This is the housing of a right-angle vacuum valve that opens a chamber to its roughing pump. The datum is the point where the two port axes cross. One tube comes from below and one from the side, each 28 mm outside and 24 mm bore, ending 22 mm from the datum. A valve disc, 33 mm across with a seal ring between 24 and 29 mm diameter, closes on a face 14 mm below the datum and lifts 10 mm. Above, a cover rests 25 mm over the datum; its spigot is 39.9 mm across, 3 mm deep, with an O-ring of 40 × 2 mm round it. An air cylinder with a 50 mm square foot holds the cover down, with M4 screws on a 40 mm square, and pulls with up to 630 N. Forty a year.

The tubes are welded in and the seat must stay flat, so the body is a solid 50 mm cube of 304, sawn from square bar and milled from three sides. A casting would need a pattern and could be porous.

A 40 mm bore runs down to the seat face. Round the 33 mm disc it leaves π/4 · (40² − 33²) = 401 mm², a little more than the 380 mm² of a 22 mm port. The 22 mm port also leaves a flat land inside the seal ring's 24 mm.

Each port has a socket 28 mm across and 3 mm deep that locates its tube for welding. The top has a counterbore of 45.4 mm, 1.5 mm deep, which squeezes the O-ring by a quarter. Four M4 threads, 8 mm deep, take 630/4 = 158 N each.

The part in build123d (millimetres):

```python
"""Roughing valve body. The seat's port is -z, the side port +x."""

import math
from build123d import *

SEAL_SQUEEZE = 0.24
KF = {16: (30, 17.2, 20, 16), 25: (40, 26.2, 28, 24)}  # ISO 2861: outside, recess, tube, bore
VALVE_BODY, VALVE_BORE, VALVE_SEAT, VALVE_SOCKET, VALVE_GRID = 50, 40, -14, 3, 40
BONNET_SEAL = (40, 2)
SEAL_ROOM = 1.35
PITCH = {3: 0.5, 4: 0.7, 5: 0.8, 6: 1, 8: 1.25, 10: 1.5, 12: 1.75}
TAP_DRILL = {3: 2.5, 4: 3.3, 5: 4.2, 6: 5, 8: 6.8, 10: 8.5}
DRILL_POINT = 140
TAP_RUN_OUT = 2
Z = Vector(0, 0, 1)
HERE, CUT = (Location(),), Mode.SUBTRACT
STANDING = (Align.CENTER, Align.CENTER, Align.MIN)
FLIP = Rot(180, 0, 0)
ALONG_X = Rot(0, 90, 0)


def up(z):
    return Pos(0, 0, z)


def corners(w, h, z=0):
    return [Pos(i * w / 2, j * h / 2, z) for j in (-1, 1) for i in (-1, 1)]


def chain(*links):
    """Every product of the places given; each link is one place or a list of them."""
    places = HERE
    for link in links:
        places = [a * b for a in places for b in (link if isinstance(link, (list, tuple)) else [link])]
    return places


VALVE_WAYS = [FLIP, ALONG_X]
VALVE_HOLES = corners(VALVE_GRID, VALVE_GRID)


def profile(points, plane=Plane.XY):
    """The face inside the points (u, v); a third number rounds that corner."""
    face = Face(Wire.make_polygon([p[:2] for p in points]))
    for u, v, r in (p for p in points if len(p) > 2 and p[2]):
        face = face.fillet_2d(r, [face.vertices().sort_by_distance((u, v, 0))[0]])
    return face.moved(plane.location)


def boss(d, z0, z1, at=HERE, mode=Mode.ADD):
    with Locations(*chain(at, up(z0))):
        Cylinder(d / 2, z1 - z0, align=STANDING, mode=mode)


def hole(d, z0, z1, at=HERE):
    boss(d, z0, z1, at, CUT)


def pad(w, h, z0, z1, at=HERE, r=0, mode=Mode.ADD):
    prism = Solid.extrude(profile([(i * w / 2, j * h / 2, r) for i, j in ((-1, -1), (1, -1), (1, 1), (-1, 1))]), Z * (z1 - z0))
    add([prism.moved(place) for place in chain(at, up(z0))], mode=mode)


def set_in(shape, at=HERE, mode=Mode.ADD):
    add([shape.moved(place) for place in chain(at)], mode=mode)


def drilled(d, depth, at=HERE):
    """A blind hole that enters against z and ends in the drill's point."""
    point = d / 2 / math.tan(math.radians(DRILL_POINT / 2))
    set_in(Solid.revolve(profile([(0, 0), (d / 2, 0), (d / 2, -depth), (0, -depth - point)], Plane.XZ), 360, Axis.Z), at, CUT)


def tapped(d, depth, at=HERE, pitch=None):
    hole(d, -depth, 0, at)
    drilled(d - pitch if pitch else TAP_DRILL[d], depth + TAP_RUN_OUT * (pitch or PITCH[d]), at)


def seat_depth(seal):
    return round(seal[1] * (1 - SEAL_SQUEEZE), 1)


def room_d(seal):
    return round(seal[0] + 2 * SEAL_ROOM * seal[1], 1)


def spigot_seat(seal, at=HERE):
    """Counterbore for an O-ring that lies round a spigot."""
    hole(room_d(seal), -seat_depth(seal), 0, at)


size = 25

half = VALVE_BODY / 2
with BuildPart() as body:
    pad(VALVE_BODY, VALVE_BODY, -half, half)
    hole(VALVE_BORE, VALVE_SEAT, half)
    spigot_seat(BONNET_SEAL, up(half))
    hole(KF[size][3] - 2, 0, half, VALVE_WAYS)
    hole(KF[size][2], half - VALVE_SOCKET, half, VALVE_WAYS)
    tapped(4, 8, chain(up(half), VALVE_HOLES))

result = body.part
```
